In a robot's shoulder, a sleeve passes the elbow's drive from a wheel above the arm to a toothed belt inside it. It turns freely on the shoulder shaft. Heights start at the underside of its lower bearing.

The bearings are two 6801 (12 x 21 x 5 mm), at 0 to 5 and 28 to 33. The belt is 2GT, 6 mm wide, at height 1 to 7, and runs 1:1 to a 52-tooth drum. The arm's roof, at 21 to 23, has a 32.6 mm hole and is lowered over the sleeve.

The wheel's web rests at 33 and its 30.7 mm recess reaches down 2 mm. It has three 2.7 mm holes at radius 13, at 10, 130 and 250 degrees, and a 3 mm hole at 190 degrees. A Hall sensor 4 mm below the sleeve, at radius 14 near 190 degrees, needs a 3 x 2 mm magnet. Peak torque is 0.8 N m. Yearly need: 10,000.

The 1:1 drive fixes 52 teeth, which are 32.6 mm across the tips. Aluminium bar can be bought with these teeth along it, so only the ends, neck and holes need cutting. At 0.8 N m the belt pulls with 48 N, which 6063 carries easily.

The teeth stay on the lowest 10 mm. Above that the bar is turned to a 30.6 mm neck, which leaves 1 mm all round in the roof's hole and also centres the wheel.

Each end has a bearing seat of 20.99 mm, a light press on the outer ring. The 18.6 mm bore between them leaves a shoulder for each bearing.

Three M2.5 threads, 8 mm deep, clamp the wheel, and a 3 mm dowel hole fixes its angle. At radius 13 the dowel hole has 1 mm of wall toward the bearing and 0.8 mm outside, so the radius has no room to move. The magnet sits in a 3.1 mm pocket in the underside.

The model, in CadQuery:

```python
"""Drive sleeve. The underside of its lower bearing, height 0 in the brief, is at z = 102 here."""

import math
import cadquery as cq

BELT_PITCH = 2
GROOVE_R = 0.6
GROOVE_DEPTH = 0.75
DRUM_TEETH = 52
B6801 = (12, 21, 5)
DRUM_Z = 102
SLEEVE_TOP = 135
RING_PRESS = 0.01
DRUM_SCREW_R, DRUM_SCREW_ANGLES, SLEEVE_NECK_D, SLEEVE_NECK_Z = 13, (10, 130, 250), 30.6, 112
DOWEL_D = 3
DOWEL_DEPTH = 5
DOWEL_ANGLE = 190


def polar(r, angle, about=(0, 0)):
    return (about[0] + r * math.cos(math.radians(angle)), about[1] + r * math.sin(math.radians(angle)))


def turned(profile, at=(0, 0)):
    """Revolves a profile of (diameter, z) about the upright through a point."""
    return (
        cq.Workplane("XZ", origin=(at[0], at[1], 0))
        .polyline([(d / 2, z) for d, z in profile])
        .close()
        .revolve(360, (0, 0, 0), (0, 1, 0))
    )


def blind_hole(at, face, inward, *steps):
    """Each step is (diameter, depth), and the last ends in the drill's point."""
    profile, above = [(0, 0)], 0
    for d, depth in steps:
        profile, above = profile + [(d, above), (d, depth)], depth
    return turned([(d, face + inward * depth) for d, depth in profile + [(0, above + 0.3 * steps[-1][0])]], at)


def tip_d(teeth):
    return teeth * BELT_PITCH / math.pi - 0.5


def toothed(teeth, z0, z1):
    """A length of 2GT pulley from z0 to z1."""
    return (
        cq.Workplane("XY", origin=(0, 0, z0))
        .circle(tip_d(teeth) / 2)
        .extrude(z1 - z0)
        .polarArray(tip_d(teeth) / 2 - GROOVE_DEPTH + GROOVE_R, 0, 360, teeth)
        .circle(GROOVE_R)
        .cutBlind(z1 - z0)
    )


DRUM_SCREWS = [polar(DRUM_SCREW_R, a) for a in DRUM_SCREW_ANGLES]
DOWEL = polar(DRUM_SCREW_R, DOWEL_ANGLE)
DRUM_TAP_DEPTH, DRUM_DRILL_DEPTH, DRUM_LIP_D, HOME_MAGNET_ANGLE, DOWEL_DRILL = 8, 10, 18.6, 190, 2.8


def drum_bore(bearing_top, top):
    seat, width = B6801[1] - RING_PRESS, B6801[2]
    return [
        (seat + 0.6, DRUM_Z),
        (seat, DRUM_Z + 0.3),
        (seat, DRUM_Z + width),
        (DRUM_LIP_D, DRUM_Z + width),
        (DRUM_LIP_D, bearing_top - width),
        (seat, bearing_top - width),
        (seat, top - 0.3),
        (seat + 0.6, top),
    ]


def drum_neck(d, z, top):
    return [(d - 0.8, top), (d, top - 0.4), (d, z), (tip_d(DRUM_TEETH) + 0.5, z)]


SLEEVE_NECK = drum_neck(SLEEVE_NECK_D, SLEEVE_NECK_Z, SLEEVE_TOP)


def drum(bearing_top, neck):
    """A length of toothed bar with a bearing seat at each end. Its neck is the pilot for what is screwed to it, and has three M2.5 holes and one for a dowel."""
    top = neck[0][1]
    body = (
        toothed(DRUM_TEETH, DRUM_Z, top)
        .cut(turned([(0, DRUM_Z), *drum_bore(bearing_top, top), (0, top)]))
        .cut(turned([*neck, (neck[-1][0], top)]))
    )
    for at in DRUM_SCREWS:
        body = body.cut(blind_hole(at, top, -1, (2.5, DRUM_TAP_DEPTH), (2.05, DRUM_DRILL_DEPTH)))
    return body.cut(blind_hole(DOWEL, top, -1, (DOWEL_D, DOWEL_DEPTH), (DOWEL_DRILL, DOWEL_DEPTH + 0.5)))


result = drum(SLEEVE_TOP, SLEEVE_NECK).cut(
    blind_hole(polar(DRUM_SCREW_R, HOME_MAGNET_ANGLE), DRUM_Z, 1, (3.1, 2))
)
```
